Needed: the foot that holds a small levelling valve on the base plate of an air spring. Three such valves keep a vibration isolation table level.

- Datum: the base plate's upper face, on the valve's axis.
- The valve's body is 36 mm in diameter. Its shoulder stands 5 mm above the datum, with a spigot of 27.8 mm reaching 2 mm lower.
- A cap screws into the body from below and draws it onto the foot. The cap's head is 33 mm wide and 2.3 mm thick, and must not touch the base plate.
- The base plate is tapped M4 at (26, 13) and (-26, -13).
- Room: the plate ends at y = -21 mm. The spring's barrel, 110 mm in diameter and welded to the plate all round, is centred at (-45, 79). A 16 mm washer lies at (44, -10).
- Loads are light: under 10 N from the valve's lever, and tugs on the air tubes.
- Room air of 5 to 40 °C, with some isopropanol from wiping.
- 300 a year.

With 5 mm of height to share, half goes to the cap's head and half to the metal that it grips. A recess of 34 mm, 2.5 mm deep, takes the head from below and leaves it 0.2 mm clear of the base plate. The 2.5 mm lip above is clamped between head and body. A 28 mm bore centres the spigot, which ends 0.5 mm above the head, so the clamping force goes through the lip.

The outline is 64 x 40 mm. It stops 1 mm inside the plate's edge and 4 mm from the washer, and its nearest corner stays more than 5 mm from the barrel, clear of the weld. The two screw holes are 4.5 mm, with 6 mm or more from their centres to the edge.

The blank is laser cut from 6061-T6. Bore, recess and screw holes are then machined from the underside in one set-up, which keeps the valve in position to its screws. Electroless nickel protects it.

The part in build123d (millimetres):

```python
"""Valve foot."""

from build123d import *

VALVE_FOOT_L, VALVE_FOOT_W, VALVE_FOOT_T, VALVE_CORNER_R = 64, 40, 5, 2
VALVE_SCREW, VALVE_SCREW_X, VALVE_SCREW_Y = 4, 26, 13
VALVE_SCREWS = [(side * VALVE_SCREW_X, side * VALVE_SCREW_Y) for side in (1, -1)]
VALVE_SPIGOT_D = 28
CAP_RECESS_D = 34
CAP_HEAD_Z = 2.5
CLEAR = {3: 3.4, 4: 4.5, 5: 5.5, 6: 6.6, 8: 9}
UP = (Align.CENTER, Align.CENTER, Align.MIN)

with BuildPart() as foot:
    with BuildSketch():
        RectangleRounded(VALVE_FOOT_L, VALVE_FOOT_W, VALVE_CORNER_R)
    extrude(amount=VALVE_FOOT_T)
    Hole(VALVE_SPIGOT_D / 2)
    Cylinder(CAP_RECESS_D / 2, CAP_HEAD_Z, align=UP, mode=Mode.SUBTRACT)
    with Locations(*VALVE_SCREWS):
        Hole(CLEAR[VALVE_SCREW] / 2)

result = foot.part
```
